- The lower cross member of a welded stand under a conveyor section. There are two such stands, one at each end of the section.
- Legs: 50 mm square steel tube, inner faces 1,190 mm apart.
- On top lie cable trays and floor sheets, held by M6 screws at ±130 and ±530 mm from the middle.
- Underneath, bars to the neighbouring sections are held by M8 bolts at ±300 mm. They also carry the protective earth from stand to stand, so their seats must be bare steel.
- An upright cover is held by M6 screws at ±550 mm, half-way up the member. It is on the far face of one stand and on the near face of the other.
- Load: 200 N of cables and sheets, or a fitter's boot with 1,000 N in the middle.
- Dry hall. 60 a year.

Square tube of 50 × 50 × 3 mm matches the legs, so the weld runs round flush faces. It is sawn to 1,190 mm, drilled, and powder coated with the stand after welding. On the underside a circle of 30 mm diameter round each hole at ±300 mm is masked from the powder, so that the joining bars bear on bare steel and carry the earth. A boot in the middle gives 1,000 × 1,190 / 4 / 7,980 = 37 MPa, and no hole lies there.

A 3 mm wall is too thin for a strong thread, and its inside can't be reached for a nut. All holes are therefore sized for blind rivet nuts, 9 mm for M6 and 11 mm for M8. Those for trays and floor are in the upper wall, and those for the joining bars in the lower one, which also has a spare hole at +500 mm.

The cover's holes go through both upright walls at ±550 mm. One drilling pattern thus serves both stands, whichever face the cover is on.

CAD program (OpenSCAD, mm):

```openscad
// Panel tie.

$fn = 96;

// flush blind rivet nuts for walls of 0.5 to 3: hole
RIVET_NUT_M6 = 9;
RIVET_NUT_M8 = 11;
TUBE = 50;
TUBE_WALL = 3;
LINE_SPAN = 1240;  // between the middles of a stand's legs
LINK_X = 300;
FEED_LINK_X = 500;
TRAY_X = 130;
PANEL_SCREWS = 1100;
TROUGH_X = 530;

module rounded_rectangle(w, h, r) {
    offset(r = r)
        square([w - 2 * r, h - 2 * r], center = true);
}

// A hollow section along x, w along y and h along z.
module tube(w, h, wall, length) {
    rotate([90, 0, 90])
        linear_extrude(height = length, center = true)
            difference() {
                rounded_rectangle(w, h, 1.5 * wall);
                rounded_rectangle(w - 2 * wall, h - 2 * wall, 0.5 * wall);
            }
}

// With holes for M6 rivet nuts in its upper wall, and for M8 in its lower one.
module stand_tie(span, above = [], below = []) {
    difference() {
        tube(TUBE, TUBE, TUBE_WALL, span - TUBE);
        for (x = above)
            translate([x, 0, 0])
                cylinder(d = RIVET_NUT_M6, h = TUBE);
        for (x = below)
            translate([x, 0, -TUBE])
                cylinder(d = RIVET_NUT_M8, h = TUBE);
    }
}

module line_tie() {
    stand_tie(LINE_SPAN, [-TROUGH_X, -TRAY_X, TRAY_X, TROUGH_X], [-LINK_X, LINK_X, FEED_LINK_X]);
}

difference() {
    line_tie();
    for (x = [-PANEL_SCREWS / 2, PANEL_SCREWS / 2])
        translate([x, 0, 0])
            rotate([90, 0, 0])
                cylinder(d = RIVET_NUT_M6, h = 2 * TUBE, center = true);
}
```
